Forty a year: a holder for the sensor that watches one jaw of a small gripper. Origin: gripper axis, on top of the plate that the gripper stands on.

The sensor has a smooth 8 mm barrel and is 72 mm long. It stands upright at x 29, y 0, with its face at z 92, and must slide up and down for setting. Its lead leaves straight down through an 8.5 mm hole in the plate, and the sensor is also changed from below. The plate has clearance holes for M3 x 12 screws from below at x 29, y ±9; 6 mm of each screw stands out above the plate.

The gripper's body reaches x 16, and its jaw x 18 when open. Above z 53 the jaw's claw comes out to x 22, and from z 94 it reaches over the sensor's face. The plate ends at x 36, and an air tube passes at y 17. The whole hand is swung over by half a turn in a second.

The sensor's lower end is at z 20, so a block 34 mm high holds 14 mm of its barrel. It stays well below the claw, which swings out only above z 53.

The block is milled from 6061 aluminium, 13 x 25 x 34 mm. It starts at x 22.5, 4.5 mm clear of the open jaw, and ends 0.5 mm inside the plate's edge. The 8.1 mm bore goes right through, so the sensor slides for setting and can be drawn out downwards with its lead. It leaves walls of 2.45 mm.

An M3 set screw from one side, at z 27, presses on the middle of the held length. Two M3 threads in the foot, 7 deep and 18 apart, take the screws from below, with 3.45 mm of metal between thread and bore.

CAD program (CadQuery, mm):

```python
"""Sensor stub."""

import math
import cadquery as cq

PITCH = {3: 0.5}
SENSOR_BORE = 8.1

STUB_X = 29
STUB_H = 34
STUB_HALF = 12.5
BOLT_D, BOLT_LENGTH, BOLT_GRIP = 3, 12, 6
BOLT_SEATS = [(0, -9), (0, 9)]


def thread_depth(d, length, grip):
    return math.ceil(length - grip + 1.5 * PITCH[d])


def rods(d, length):
    """Round holes for the stub's screws, up from its foot."""
    return (
        cq.Workplane("XY", origin=(STUB_X, 0, 0))
        .pushPoints(BOLT_SEATS)
        .circle(d / 2)
        .extrude(length)
    )


depth = thread_depth(BOLT_D, BOLT_LENGTH, BOLT_GRIP)
STUB_CLAMP = (STUB_X, 0, STUB_H - 7)

result = (
    cq.Workplane("XY", origin=(STUB_X, 0, 0))
    .box(2 * 6.5, 2 * STUB_HALF, STUB_H, centered=(True, True, False))
    .edges("|Z")
    .fillet(1)
    # The threads that a row of screws goes into
    .cut(rods(BOLT_D, depth))
    .cut(rods(BOLT_D - PITCH[BOLT_D], depth + 2 * PITCH[BOLT_D]))
    .cut(cq.Workplane("XY", origin=(STUB_X, 0, 0)).circle(SENSOR_BORE / 2).extrude(STUB_H))
    .cut(cq.Workplane("XZ", origin=STUB_CLAMP).circle(3 / 2).extrude(STUB_HALF))
)
```
